This chassis floor of an indoor wall-climbing toy, 200,000 a year, holds 620 Pa of suction beneath it and carries a 50 N hand above. With x from the centre line, y tailward from the leg rows' middle and z from the wall, 1.7 mm screws hold the board (±14,−33.5,11), deck (±17.4,−16,22), gearboxes (±11.5,24.2,10.8) and fan frame (±20,41,13.7), and from below the shells (±21,−28.5,11), (±32,41,11), (0,−1.6,25.6). It also meets 1.5 mm leg pins at x ±33, y ±6 and ±18, under hubs at z 20.6; sliding bars 1.6 mm thick at x ±22.2 and ±25.2, above z 16.6 (6.3 from y 8 to 22); wheels 18 × 3.6 mm at (±18.9,15,9); 8.6 mm motor sleeves at x ±11.5, z 16.9; a 28 mm impeller at y 41, above z 6.8; 2 mm fang pegs at (±7,−46,6.5); a USB shell 8.9 × 3.2 mm at (6.5,−39.7); a switch knob 4 × 3.5 mm with 4 mm travel about (−6.3,−39.7); a charging light at (13.1,−39.7); 1.5 mm gear pins whose inboard ends lie at (±6.5,8.1,10.2); the fan frame's cup, 32.9 mm inside, at y 41 and down to z 4.9; and a taped skirt.

Everything stands on this piece, so it is one ABS injection moulding that opens vertically: a tub with a 0.9 mm wall, 1.1 mm at the waist, where six of the eight lower leg lugs hang; the rear two stand on the floor.

The floor lies 1.6 mm off the wall. Wheel windows of 4.8 × 14.6 mm leave 0.6 mm beside each tyre. Between the gearboxes a channel 10.9 mm wide, open toward the wall, leads air to a round plenum under the impeller. The grille in its roof has slots 2.4 mm wide at most, which keep fingers out.

Lugs reach up to z 20.4, 0.2 mm under the leg hubs, with 1.48 mm bores that grip the 1.5 mm pins. Slotted guides at y −12 and 25.5 hold the sliding bars with 0.1 mm a side. Shell screws sit in 4.4 mm wells, open below for the driver. Two skids, 0.6 mm clear of the wall, catch nose and tail when the toy rocks.

CAD program (FreeCAD, mm):

```python
"""Base. The suction floor with its wall and the lower lugs."""

import math
import FreeCAD as App
import Part
from FreeCAD import Vector

WALL = 1.0
DRAFT = 1.0
CORNER_R = 0.45
PRESS = 0.02  # a bore is so much smaller than the wire of its pin or axle, whose knurl bites into it; knurls are drawn plain
RUN = 0.15  # play of a running bore
SIDES = (1, -1)  # left, right
PIN_X = 33
PIN_PITCH = 12
PIN_YS = [(k - 1.5) * PIN_PITCH for k in range(4)]
PIN_D = 1.5
ROOT_Z = 22
HUB_Z = 20.6
LUG_R = 2.1
LUG_PLAY = 0.2
FOOT_Z = 11
CHIN_Z = 6.5
FANG_PEG, FANG_PEG_R, FANG_PEG_LONG = (7, -46), 1, 3
SKIRT_Z = 12
BASE_Z, BASE_WALL, WAIST_WALL = 1.6, 0.9, 1.1  # thicker at the waist, which carries the lower lugs, and at the gate
FLOOR_Z = BASE_Z + BASE_WALL
WAIST_X = 27.7
BASE = [(0, -53), (11, -50), (20, -41), (WAIST_X, -31), (WAIST_X, 7), (37.8, 20.1), (39.3, 29), (39.3, 33), (37.2, 42), (32.2, 52), (25.7, 60), (18.2, 66), (9.3, 69.5), (0, 70.3)]
BASE_TOP = HUB_Z - LUG_PLAY
BASE_RIM = [(-90, CHIN_Z - 0.1), (-23.8, CHIN_Z - 0.1), (-23, BASE_TOP), (8, BASE_TOP), (12, 20), (22, 20), (25.8, 19), (28, SKIRT_Z - 0.1), (100, SKIRT_Z - 0.1)]
LOWER_LUG_Z, LOWER_LUG_RIB = 15, 2.6
SCREW_LONG = 6
SCREW_PILOT = 1.35
SCREW_CLEAR = 1.9
BOSS_R = 1.7
WELL_R = 2.2  # screws sit in wells that are open below, and take a driver with its sleeve
SEAT_PLAY, SEAT_DEEP = 0.08, 1.3  # head, abdomen, deck and fan frame drop into seats so deep before their screws are driven
HEAD_POSTS = [(side * 21, -28.5, FOOT_Z) for side in SIDES]  # x, y, level of the joint
SKID_YS, SKID_R, SKID_GAP = (-48, 68.1), 2, 0.6  # the wheels stand so far proud of the skids, so that one skid at most bears
DUCT_X, DUCT_Y, DUCT_TOP, PLENUM_R = 6.35, -14, 6.2, 16.35  # outside
DECK_TOP = 26.6
DECK_SCREW, DECK_SEAT = (17.4, -16), 22
ABDOMEN_POSTS = [(0, -1.6, DECK_TOP), (32, 41, FOOT_Z), (-32, 41, FOOT_Z)]
MODULE = 0.4
WORM_TEETH, PINION_TEETH, AXLE_TEETH = 25, 10, 25
WORM_D = 3.4
WHEEL_R = 9
TYRE_W = 3.6
GEARBOX_X = 11.5
GEARBOX_RIM = 0.8
BEARING_END = 5.6
AXLE_Y = 15
IDLER_ANGLE, IDLER_PIN_D = 170, 1.5
CENTRES = MODULE * (PINION_TEETH + AXLE_TEETH) / 2
IDLER = (CENTRES * math.cos(math.radians(IDLER_ANGLE)), CENTRES * math.sin(math.radians(IDLER_ANGLE)))  # from the axle: back, up
WORM_UP = IDLER[1] + (MODULE * WORM_TEETH + WORM_D) / 2
MOTOR_D = 7
MOTOR_WINDOW = (9, 5, -20)  # in the sleeve, for cooling: length, height, middle
EAR_BACK = 9.2
EAR_UP = 1.8
SADDLE_Y, SADDLE_W, SADDLE_T = -7, 7, 1
WHEEL_FROM = BEARING_END  # from the middle of the gearbox
WHEEL_X = GEARBOX_X + WHEEL_FROM + TYRE_W / 2
WHEEL_WINDOW = (4.8, 14.6)
BAR_XS = (25.2, 22.2)  # the outer bar swings legs 1 and 3, the inner one legs 2 and 4
BAR_T = 1.6
BAR_PLAY = 0.15
BAR_Z = 16.6
COMB_XS, COMB_YS, COMB_T, COMB_TOP, COMB_PLAY = (20.3, 27.3), (-12, 25.5), 1.2, ROOT_Z - LUG_PLAY, 0.1
FAN_Y = 41
IMPELLER_EYE = 7.6
CUP_TOP = 14.7
FAN_EAR_X = 20
GRILLE = ((1.8, 4.2), (5.3, IMPELLER_EYE))
BOARD_Z = 11
BOARD_SCREW = (14, -33.5)
BOARD_REST = (15.6, -21.3)
SWITCH_AT = (-6.3, -39.7)
SWITCH_TRAVEL = 4
SLIDER_KNOB = (4, 3.5)
SLOT_PLAY = 0.3
USB_AT = (6.5, -39.7)
USB_SHELL = (8.94, 3.16, 9.3)
CHARGE_LED_AT, CHARGE_HOLE = (13.1, -39.7), 1.6  # it shines through the floor, beside the receptacle


def both(half):
    """The whole outline of which half is the left side."""
    return [*half, *((-x, y) for x, y in reversed(half) if x)]


def flipped(points, side):
    return [(side * p[0], *p[1:]) for p in points]


def outline(points):
    """A flat face with these corners."""
    return Part.Face(Part.makePolygon([*points, points[0]]))


def inset(points, by):
    """The polygon with every side moved in by that much."""
    way = 1 if sum(a[0] * b[1] - a[1] * b[0] for a, b in zip(points, [*points[1:], points[0]])) > 0 else -1
    corners = []
    for a, b, c in zip([points[-1], *points], points, [*points[1:], points[0]]):
        m, n = (Vector(p[1] - q[1], q[0] - p[0], 0).normalize() * way for p, q in ((a, b), (b, c)))
        step = (m + n) * (by / (1 + m.dot(n)))
        corners.append((b[0] + step.x, b[1] + step.y))
    return corners


def prism(points, z0, z1, draft):
    """An upright prism from z0 to z1, which narrows toward z1 by the draft."""
    far = inset(points, abs(z1 - z0) * math.tan(math.radians(draft)))
    ring = [[Vector(*p, z0) for p in points], [Vector(*p, z1) for p in far]]
    walls = [outline([ring[0][k - 1], ring[0][k], ring[1][k], ring[1][k - 1]]) for k in range(len(points))]
    return Part.makeSolid(Part.makeShell([*walls, *(outline(r) for r in ring)]))


def slab(x0, x1, y0, y1, z0, z1, draft):
    return prism([(x0, y0), (x1, y0), (x1, y1), (x0, y1)], z0, z1, draft)


def post(x, y, r, z0, z1, draft=DRAFT):
    """A round post of radius r at z1, which widens toward z0 by the draft."""
    foot, way = Vector(x, y, z0), Vector(0, 0, 1 if z1 > z0 else -1)
    wide = r + abs(z1 - z0) * math.tan(math.radians(draft))
    return Part.makeCone(wide, r, abs(z1 - z0), foot, way) if draft else Part.makeCylinder(r, abs(z1 - z0), foot, way)


def rounded(solid, r, z):
    """The solid with every edge rounded but those that lie at the level z."""
    return solid.makeFillet(r, [edge for edge in solid.Edges if abs(edge.CenterOfMass.z - z) > 0.01])


def level_edges(part, z):
    return [edge for edge in part.Edges if not edge.Degenerated and all(abs(p.z - z) < 0.01 for p in [edge.CenterOfMass, *(v.Point for v in edge.Vertexes)])]


def pilot(x, y, z, way):
    """The cored hole of a thread-forming screw, from z up (1) or down (-1)."""
    return post(x, y, SCREW_PILOT / 2 - 0.05, z, z + way * SCREW_LONG, 0.8)


def bore(x, y, r, z0, z1, lead=0.25):
    """A hole along z whose mouth, at z0, has a lead-in."""
    way = Vector(0, 0, math.copysign(1, z1 - z0))
    mouth = Part.makeCone(r + min(lead, 0.25), r, lead, Vector(x, y, z0), way)
    return mouth.fuse(Part.makeCylinder(r, abs(z1 - z0) - lead, Vector(x, y, z0) + way * lead, way))


def below(rim):
    """All that lies under a line of (distance, height) points drawn on an upright plane."""
    side = outline([Vector(-70, y, z) for y, z in [*rim, (rim[-1][0], -40), (rim[0][0], -40)]])
    return side.extrude(Vector(140, 0, 0))


def towers():
    """x, y and top of the towers that carry the screws of the head and the abdomen."""
    return [(x, y, z - WALL if z == DECK_TOP else z) for x, y, z in HEAD_POSTS + ABDOMEN_POSTS]


def arc_slots(inner, outer, count, spoke):
    """A ring that is parted by spokes."""
    ring = Part.makeCylinder(outer, BASE_WALL).cut(Part.makeCylinder(inner, BASE_WALL))
    bar = Part.makeBox(outer + 1, spoke, BASE_WALL, Vector(0, -spoke / 2, 0))
    slots = ring.cut([bar.rotated(Vector(0, 0, 0), Vector(0, 0, 1), k * 360 / count) for k in range(count)])
    return slots.rotated(Vector(0, 0, 0), Vector(0, 0, 1), 45)


def base_tub(by=0):
    plan = [(x - by * (WAIST_WALL / BASE_WALL - 1) if x in (WAIST_X, max(BASE)[0]) else x, y) for x, y in BASE]
    return prism(inset(both(plan), by), BASE_Z + by, BASE_TOP + 1 + by, -DRAFT)


def duct(by=0):
    """The tunnel between the gearboxes and the plenum under the fan, smaller by that much."""
    tunnel = rounded(slab(by - DUCT_X, DUCT_X - by, DUCT_Y + by, FAN_Y, BASE_Z, DUCT_TOP - by, DRAFT), CORNER_R + BASE_WALL - by, BASE_Z)
    plenum = post(0, FAN_Y, PLENUM_R - by, BASE_Z, DUCT_TOP - by)
    if by:  # outside, its edge seats the fan frame
        plenum = plenum.makeFillet(CORNER_R, level_edges(plenum, DUCT_TOP - by))
    return tunnel.fuse(plenum).removeSplitter()


def post_seat(x, y, z, way):
    """The hollow that takes a post whose end lies at z; it opens up (1) or down (-1), with a lead-in."""
    r = BOSS_R + SEAT_PLAY
    up = Vector(0, 0, way)
    seat = Part.makeCone(r, r + 0.02, SEAT_DEEP - 0.6, Vector(x, y, z), up)
    return seat.fuse(Part.makeCone(r + 0.02, r + 0.5, 0.6, Vector(x, y, z + way * (SEAT_DEEP - 0.6)), up))


base = base_tub().common(below(BASE_RIM))
base = base.cut(base_tub(BASE_WALL))
base = base.fuse(duct()).removeSplitter()
for side in SIDES:
    for y in PIN_YS[:3]:
        base = base.fuse(post(side * PIN_X, y, LUG_R - 0.1, BASE_TOP, LOWER_LUG_Z))
        base = base.fuse(slab(side * (WAIST_X - 0.3), side * PIN_X, y - LOWER_LUG_RIB / 2, y + LOWER_LUG_RIB / 2, BASE_TOP, LOWER_LUG_Z + 1, DRAFT))
    rear_lug = post(0, 0, LUG_R - 0.1, FLOOR_Z - 0.5, BASE_TOP, DRAFT / 2).rotated(Vector(0, 0, 0), Vector(0, 0, 1), 90)
    base = base.fuse(rear_lug.translated(Vector(side * PIN_X, PIN_YS[3], 0)))
    base = base.cut(post(side * PIN_X, PIN_YS[3], 1.05, BASE_Z, LOWER_LUG_Z - 0.5, DRAFT / 2))
    for y in COMB_YS:  # guides of the leg bars
        t, w = COMB_T / 2 + 0.12, BAR_T / 2 + COMB_PLAY
        base = base.fuse(slab(side * (COMB_XS[0] - 0.4), side * (COMB_XS[1] + 0.2), y - t, y + t, FLOOR_Z, COMB_TOP, DRAFT / 2))
        base = base.cut([slab(side * x - w, side * x + w, y - 1, y + 1, BAR_Z - BAR_PLAY, COMB_TOP + 1, -DRAFT / 2) for x in BAR_XS])
    x, level = side * GEARBOX_X, WHEEL_R + WORM_UP
    base = base.fuse(slab(x - SADDLE_W / 2, x + SADDLE_W / 2, SADDLE_Y - SADDLE_T / 2 - 0.1, SADDLE_Y + SADDLE_T / 2 + 0.1, FLOOR_Z, level - MOTOR_WINDOW[1] / 2, DRAFT / 2))
    base = base.cut(Part.makeCylinder(MOTOR_D / 2 + GEARBOX_RIM + RUN, 4, Vector(x, SADDLE_Y - 2, level), Vector(0, 1, 0)))
    face, y = DUCT_X - 0.1, AXLE_Y + IDLER[0]  # a rib that keeps the gear pin in
    base = base.fuse(slab(side * (face - SADDLE_T - 0.1), side * face, y - IDLER_PIN_D, y + IDLER_PIN_D, DUCT_TOP - CORNER_R - BASE_WALL, WHEEL_R + IDLER[1] + IDLER_PIN_D, DRAFT / 2))
    bosses = [(GEARBOX_X, AXLE_Y + EAR_BACK, WHEEL_R + EAR_UP), (FAN_EAR_X, FAN_Y, CUP_TOP - WALL), (*BOARD_SCREW, BOARD_Z), (*DECK_SCREW, DECK_SEAT)]
    for x, y, z in flipped(bosses, side):
        base = base.fuse(post(x, y, BOSS_R, FLOOR_Z, z, DRAFT / 2))
        base = base.cut(pilot(x, y, z, -1))
    base = base.fuse(post(side * BOARD_REST[0], BOARD_REST[1], 0.9, FLOOR_Z, BOARD_Z))
    base = base.fuse(post(side * FANG_PEG[0], FANG_PEG[1], FANG_PEG_R + WALL, FLOOR_Z, CHIN_Z))
    base = base.cut(post(side * FANG_PEG[0], FANG_PEG[1], FANG_PEG_R + 0.03, CHIN_Z, CHIN_Z - FANG_PEG_LONG - 0.4, 0))
for x, y, z in towers():
    seated = z == FOOT_Z
    base = base.fuse(post(x, y, WELL_R + BASE_WALL, FLOOR_Z, z + seated * SEAT_DEEP, DRAFT / 2))
    base = base.cut(post(x, y, WELL_R, BASE_Z, z - WALL, DRAFT / 2))
    base = base.cut(post(x, y, SCREW_CLEAR / 2, z - 2, z, 0))
    if seated:
        base = base.cut(post_seat(x, y, z, 1))
base = base.removeSplitter()

at_wall = ((WAIST_X - WAIST_WALL, COMB_YS[0]), (PIN_X + LUG_R / 2, PIN_YS[3] - LUG_R / 2))  # where the front guides and the rear lugs' posts meet it
uprights = [edge for edge in base.Edges if edge.BoundBox.ZLength > BASE_TOP - FLOOR_Z - 1 and any(math.dist((abs(edge.CenterOfMass.x), edge.CenterOfMass.y), spot) < 1.5 for spot in at_wall)]
tower_root = [edge for edge in level_edges(base, DUCT_TOP) if isinstance(edge.Curve, Part.Circle) and WELL_R + BASE_WALL < edge.Curve.Radius < DUCT_X]
base = base.makeFillet(CORNER_R, [*level_edges(base, FLOOR_Z), *uprights, *tower_root])

base = base.cut(duct(BASE_WALL))
base = base.cut([bore(side * PIN_X, y, (PIN_D - PRESS) / 2, BASE_TOP, LOWER_LUG_Z + WALL + 0.3, 0.6) for side in SIDES for y in PIN_YS])
base = base.fuse([Part.makeCone(SKID_R / 2, SKID_R, BASE_Z - SKID_GAP, Vector(0, y, SKID_GAP)) for y in SKID_YS])
base = base.cut([arc_slots(*ring, 4, 1.2).translated(Vector(0, FAN_Y, DUCT_TOP - BASE_WALL)) for ring in GRILLE])

openings = []
for side in SIDES:
    long, wide = WHEEL_WINDOW
    window = Part.makeBox(long, wide, BASE_WALL, Vector(side * WHEEL_X - long / 2, AXLE_Y - wide / 2, BASE_Z))
    openings.append(window.makeFillet(0.8, [edge for edge in window.Edges if edge.BoundBox.ZLength > BASE_WALL / 2]))
long, wide = SLIDER_KNOB[0] + SWITCH_TRAVEL + 2 * SLOT_PLAY, SLIDER_KNOB[1] + 2 * SLOT_PLAY
openings.append(Part.makeBox(long, wide, BASE_WALL, Vector(SWITCH_AT[0] - long / 2, SWITCH_AT[1] - wide / 2, BASE_Z)))
end, r = USB_SHELL[0] / 2 + SLOT_PLAY, USB_SHELL[1] / 2 + SLOT_PLAY
c = end - r
slot = Part.Wire([
    Part.LineSegment(Vector(-c, -r, 0), Vector(c, -r, 0)).toShape(),
    Part.Arc(Vector(c, -r, 0), Vector(end, 0, 0), Vector(c, r, 0)).toShape(),
    Part.LineSegment(Vector(c, r, 0), Vector(-c, r, 0)).toShape(),
    Part.Arc(Vector(-c, r, 0), Vector(-end, 0, 0), Vector(-c, -r, 0)).toShape(),
])
openings.append(Part.Face(slot).extrude(Vector(0, 0, BASE_WALL)).translated(Vector(*USB_AT, BASE_Z)))
openings.append(Part.makeCylinder(CHARGE_HOLE / 2, BASE_WALL, Vector(*CHARGE_LED_AT, BASE_Z)))
base = base.cut(openings)

result = base.removeSplitter()
Part.show(result)
```
